This part joins a bought propeller to a flight motor and must serve propellers of either hand, 30 a year, indoors. Measured up from the top of the motor's bell, a 3 mm shaft rises 4.8 mm, with a flat 1.2 mm from its axis; the propeller's underside may sit at most 6 mm up. The propeller has a 5 mm bore, a washer seat 6 mm above its underside and a 2.3 mm drive hole, 3.5 mm deep, at 4.8 mm radius, and puts 0.055 N m and 3.9 N of upward pull on the joint at 8,800 rpm.

One of the two hands would loosen a screw that had to carry the torque, so a 2 mm pin drives the propeller: 0.055 / 0.0048 = 11.5 N. The screw only clamps.

I turn it from aluminium 6061-T6, which keeps bore and spigot true at 8,800 rpm, and anodise it black. The 14 mm flange is 5 mm thick, so the 4.8 mm shaft ends inside it. A set screw bears on the shaft's flat, on the side away from the pin.

Above the shaft the hole goes on as an M3 thread for the propeller's screw, so nothing has to stand above the hub. The spigot is 4.95 mm across for the 5 mm bore and 5.7 mm long. That is 0.3 mm short of the washer's seat, so the washer presses on the propeller and not on the spigot.

The model, in OpenSCAD:

```openscad
// Propeller adapter.

$fn = 96;

SHAFT_D = 3;
FLANGE_D = 14;
FLANGE_T = 5;
SPIGOT_D = 4.95;  // the spigot suits the usual 5 mm propeller bore
SPIGOT_L = 5.7;
DRIVE_PIN_R = 4.8;
DRIVE_PIN_HOLE = 2.03;
SET_SCREW_D = 3;
CHAMFER = 0.3;
eps = 0.01;

module body() {
    flange_r = FLANGE_D / 2;
    spigot_r = SPIGOT_D / 2;
    top = FLANGE_T + SPIGOT_L;
    rotate_extrude()
        polygon([
            [0, 0],
            [flange_r - CHAMFER, 0],
            [flange_r, CHAMFER],
            [flange_r, FLANGE_T - CHAMFER],
            [flange_r - CHAMFER, FLANGE_T],
            [spigot_r, FLANGE_T],
            [spigot_r, top - CHAMFER],
            [spigot_r - CHAMFER, top],
            [0, top]
        ]);
}

difference() {
    body();

    // reamed for the shaft below, tapped M3 above
    translate([0, 0, -eps])
        cylinder(d = SHAFT_D, h = FLANGE_T + SPIGOT_L + 2 * eps);
    translate([0, 0, -eps])
        cylinder(r1 = SHAFT_D / 2 + CHAMFER + eps, r2 = SHAFT_D / 2, h = CHAMFER + eps);

    translate([DRIVE_PIN_R, 0, -eps])
        cylinder(d = DRIVE_PIN_HOLE, h = FLANGE_T + 2 * eps);

    translate([0, 0, FLANGE_T / 2])
        rotate([0, -90, 0])
            cylinder(d = SET_SCREW_D, h = FLANGE_D);
}
```
